Please design the piece that carries a two-disc track sprocket on its gearmotor shaft and turns it. Peak torque is 0.38 N m, either way.

All distances run outward from the motor's mounting face:
- Shaft: 4 mm, ends at 14.5 mm in a 0.3 mm chamfer, with a flat (3.5 mm across) from 4.5 mm to the end.
- A plate covers the first 2.5 mm. On it stand two screw heads, 3 mm high and 5.5 mm across, 8.5 mm either side of the axis.
- Inner toothed disc: from 13.5 to 15.5 mm, with a hexagonal opening 12.2 mm across flats. Three screw heads, 5.5 mm across, stand 3 mm out from its face toward the motor, 11.5 to 12.5 mm from the axis, each opposite a flat of the opening.
- Outer toothed disc: inner face at 43.5 mm, 2 mm thick, with a 4.3 mm hole on the axis.

The track's inner edge is at 12.5 mm and must line up with the teeth without measuring. A technician must be able to pull the sprocket off with a hexagon key. We need 4,000 a year.

The inner disc's opening asks for a hexagon, so I start from 12 mm hexagon bar and leave its flats as drawn. Brass C360 turns and taps quickly; nickel plating finishes it.

The part is 40 mm long, from 3.5 mm off the motor face to the outer disc's seat. Its bore is 11 mm deep with a flat floor. Pushed on until the shaft touches that floor, the sprocket is in line with the track.

The hexagon's corners reach 6.9 mm from the axis, but the screw heads come in to 5.75 mm. The first 3 mm are therefore turned to a 10 mm nose, which clears them by 0.75 mm.

An M3 set screw bears on the shaft's flat. It sits 6 mm from the nose end, between the plate and the track's inner edge, where a key can reach it. The part must be turned in the inner disc so that this screw points between two of the disc's screw heads. They come in to 10.5 mm from the motor face and the screw's hole spans 8 to 11 mm, so a head in line with it would block the screw by 0.5 mm. An M4 thread, 10 mm deep in the far end, holds the outer disc.

The model, in OpenSCAD:

```openscad
// Coupling. z = 0 faces the motor, 3.5 mm off its mounting face; the set screw comes in from +y.

$fn = 96;

SPROCKET_Y = 91;
DISC_T = 2;
SPROCKET_GAP = 28;
COUPLING_AF = 12;
COUPLING_Y = 81;
NOSE_D = 10;  // the coupling's round end runs between the heads of the motor's screws
NOSE_L = 3;
COUPLING_TAP = 10;
SET_SCREW_AT = 6;
SHAFT_D = 4;
SHAFT_L = 14.5;
DECK_W = 155;
SIDE_Y = DECK_W / 2;  // the motor's mounting face; like every _Y, it is measured from the middle of the robot
COUPLING_L = SPROCKET_Y + DISC_T + SPROCKET_GAP - COUPLING_Y;
COUPLING_BORE_L = SIDE_Y + SHAFT_L - COUPLING_Y;  // the shaft's end seats on the bore's flat floor, which sets the teeth on the track's line
PILOT_D = 3.9;  // the drilled hole
PILOT_LEFT = 0.2;  // what the reamer leaves of it beside the shaft's chamfer
EDGE = 0.3;  // lead-in chamfers
TAP_DRILL = [[2, 1.6], [3, 2.5], [4, 3.3]];
TAP_RUN_OUT = [[2, 1.5], [4, 2.5]];  // how much deeper than its thread a hole is drilled
eps = 0.01;

// A tapped or reamed hole, along +z, with its chamfer and the drilled hole under it.
module blind_hole(d, depth, core_d, core_depth, point_angle = 118) {
    point = core_d / 2 / tan(point_angle / 2);
    rotate_extrude()
        polygon([
            [0, -eps], [d / 2 + 0.2 + eps, -eps], [d / 2, 0.2], [d / 2, depth],
            [core_d / 2, depth], [core_d / 2, core_depth], [0, core_depth + point]
        ]);
}

module tapped_hole(d, depth) {
    blind_hole(d, depth, lookup(d, TAP_DRILL), depth + lookup(d, TAP_RUN_OUT));
}

module far_end(z) {
    translate([0, 0, z]) rotate([180, 0, 0]) children();
}

corner_r = COUPLING_AF / sqrt(3);
land = COUPLING_AF / 2 - EDGE;
rise = corner_r - COUPLING_AF / 2 + 2 * EDGE;

module coupling() {
    difference() {
        intersection() {
            cylinder(r = corner_r, h = COUPLING_L, $fn = 6);
            rotate_extrude()
                polygon([
                    [0, 0], [NOSE_D / 2 - EDGE, 0], [NOSE_D / 2, EDGE], [NOSE_D / 2, NOSE_L],
                    [land, NOSE_L], [land + rise, NOSE_L + rise],
                    [land + rise, COUPLING_L - rise], [land, COUPLING_L], [0, COUPLING_L]
                ]);
        }
        blind_hole(SHAFT_D, COUPLING_BORE_L - PILOT_LEFT, PILOT_D, COUPLING_BORE_L, 180);
        far_end(COUPLING_L) tapped_hole(4, COUPLING_TAP);
        translate([0, 0, SET_SCREW_AT])
            rotate([-90, 0, 0])
                cylinder(d = 3, h = COUPLING_AF);
    }
}

coupling();
```
